We need a drive wheel for a light indoor teaching robot, 10,000 a year. Students push it on by hand and take it off again each term.

Measure from the tyre's middle plane, outward positive.
- Shaft: acetal, 5.4 mm with two flats 3.7 mm apart, tapering 0.6° a side toward its end. The flats run from a shoulder at −11 to the end at −2.5. The end has a pilot hole for a 2.2 x 9.5 tapping screw.
- Gearcase: its bearing boss ends at −12.2.
- Tyre: rubber, 8 mm wide, 80 mm outside. Its relaxed bore is 66.4 mm, stepped to 70.4 mm over the innermost 1.5 mm of the width.
- Nothing may stand out past +15.

The motor stalls at 60 N mm, and the wheel carries 2.7 N.

The torque goes through the shaft's flats, and the screw only retains. The flatted bore is 8 mm deep and tapers with the shaft. At 60 N mm its peak pressure is about 3 MPa, low enough for injection-moulded ABS.

The bore's floor rests on the shaft's end, while the hub stops 0.5 mm short of the shoulder, so the screw clamps against one face only. The floor is 3 mm thick and leaves 6.5 mm of screw in the shaft. The head sits in a recess within the outer cap, which ends at +7.

A 68 mm rim stretches the tyre by 1.6 mm. A 72 mm flange at the inner edge fills the tyre's step and stops it from walking inward.

Five swept spokes, 2.5 mm thick, lie in the tyre's middle plane, directly under the load. The windows between them are open, so the mould halves form them by meeting. Rim, hub and bore have at least 0.6° of draft.

The model, in CadQuery:

```python
"""Wheel."""

import math
import cadquery as cq

DRAFT = 0.6
SMALL_CLEAR = 2.4
SMALL_SINK = 4.6
TYRE_W = 8
TRACK = 130
RIM_D, RIM_WALL, FLANGE_D, FLANGE_W = 68, 2, 72, 1.5
WEB_T, SPOKES, WINDOW_CORNER = 2.5, 5, 1.5
WINDOW_FRONT = ((9, -77), (19, -90), (31.5, -112))  # radius and angle along the edges of a window
WINDOW_BACK = ((9, -106), (20, -124), (31.5, -149))
HUB_D, HUB_NOSE_D, HUB_NOSE_L, HUB_IN, CAP_D, CAP_OUT = 10, 8.5, 3, 10.5, 12, 7
HUB_FLOOR = 3  # between the shaft's end and the screw's head
CASE_X = 40.5
SHAFT_D = 5.4
SHAFT_FLATS = 3.7
SHAFT_END = 22
SHAFT_PLAY = 0.1


def polar(radius, angle):
    return radius * math.cos(math.radians(angle)), radius * math.sin(math.radians(angle))


def lean(height):
    """How far a drafted wall leans over that height."""
    return height * math.tan(math.radians(DRAFT))


def core_pin(diameter, depth, way=1):
    """A drafted hole of that size at its far end, with its mouth on z = 0; it runs up, or down if way is -1."""
    return cq.Workplane(obj=cq.Solid.makeCone(
        diameter / 2 + lean(depth), diameter / 2, depth, cq.Vector(0, 0, 0), cq.Vector(0, 0, way)))


def flatted(plane, diameter, flats):
    """A round section with two flats across y."""
    r, y = diameter / 2, flats / 2
    x = math.sqrt(r**2 - y**2)
    return (plane.moveTo(-x, -y).lineTo(x, -y).threePointArc((r, 0), (x, y))
            .lineTo(-x, y).threePointArc((-r, 0), (-x, -y)).close())


def window_outline(plane):
    front, back = [polar(*p) for p in WINDOW_FRONT], [polar(*p) for p in WINDOW_BACK]
    outer_middle = polar(WINDOW_FRONT[-1][0], (WINDOW_FRONT[-1][1] + WINDOW_BACK[-1][1]) / 2)
    return (plane.moveTo(*front[0]).threePointArc(front[1], front[2])
            .threePointArc(outer_middle, back[2])
            .threePointArc(back[1], back[0]).close())


half, web, rim, bore = TYRE_W / 2, WEB_T / 2, RIM_D / 2, RIM_D / 2 - RIM_WALL
shaft_end = CASE_X + SHAFT_END - TRACK / 2


def hub_corner(edge):
    if edge.geomType() != "CIRCLE":
        return False
    z, r = edge.Center().z, edge.radius()
    return abs(z - CAP_OUT) < 0.01 or abs(abs(z) - web) < 0.01 and r < CAP_D


def rim_corner(edge):
    return edge.geomType() == "CIRCLE" and abs(edge.Center().z - half) < 0.01 and edge.radius() > CAP_D


wheel = (
    cq.Workplane("XZ")
    .polyline([
        (0, -HUB_IN), (HUB_NOSE_D / 2 - lean(HUB_NOSE_L), -HUB_IN), (HUB_NOSE_D / 2, HUB_NOSE_L - HUB_IN),
        (HUB_D / 2 - lean(HUB_IN), HUB_NOSE_L - HUB_IN), (HUB_D / 2, -web), (bore, -web), (bore + lean(TYRE_W), -half),
        (FLANGE_D / 2, -half), (FLANGE_D / 2 - lean(FLANGE_W), FLANGE_W - half), (rim, FLANGE_W - half),
        (rim - lean(TYRE_W - FLANGE_W), half), (bore + lean(TYRE_W), half), (bore, web), (CAP_D / 2, web),
        (CAP_D / 2 - lean(2 * CAP_OUT), CAP_OUT), (0, CAP_OUT),
    ])
    .close()
    .revolve(360, (0, 0, 0), (0, 1, 0))
)
wheel = wheel.edges().filter(hub_corner).fillet(0.8)
wheel = wheel.edges().filter(rim_corner).fillet(0.4)

window = window_outline(cq.Workplane("XY", origin=(0, 0, -web))).extrude(WEB_T).edges("|Z").fillet(WINDOW_CORNER)
for i in range(SPOKES):
    wheel = wheel.cut(window.rotate((0, 0, 0), (0, 0, 1), i * 360 / SPOKES))

# fits the BO gearmotor's flatted shaft
shaft = flatted(cq.Workplane("XY", origin=(0, 0, -HUB_IN)), SHAFT_D + SHAFT_PLAY, SHAFT_FLATS + SHAFT_PLAY)
wheel = wheel.cut(shaft.extrude(shaft_end + HUB_IN, taper=DRAFT))
wheel = wheel.newObject(wheel.faces("<Z").val().innerWires()[0].Edges()).chamfer(0.4)

wheel = wheel.cut(core_pin(SMALL_SINK, CAP_OUT - shaft_end - HUB_FLOOR, -1).translate((0, 0, CAP_OUT)))
wheel = wheel.cut(cq.Workplane("XY", origin=(0, 0, -HUB_IN)).circle(SMALL_CLEAR / 2).extrude(HUB_IN + CAP_OUT))

result = wheel
```
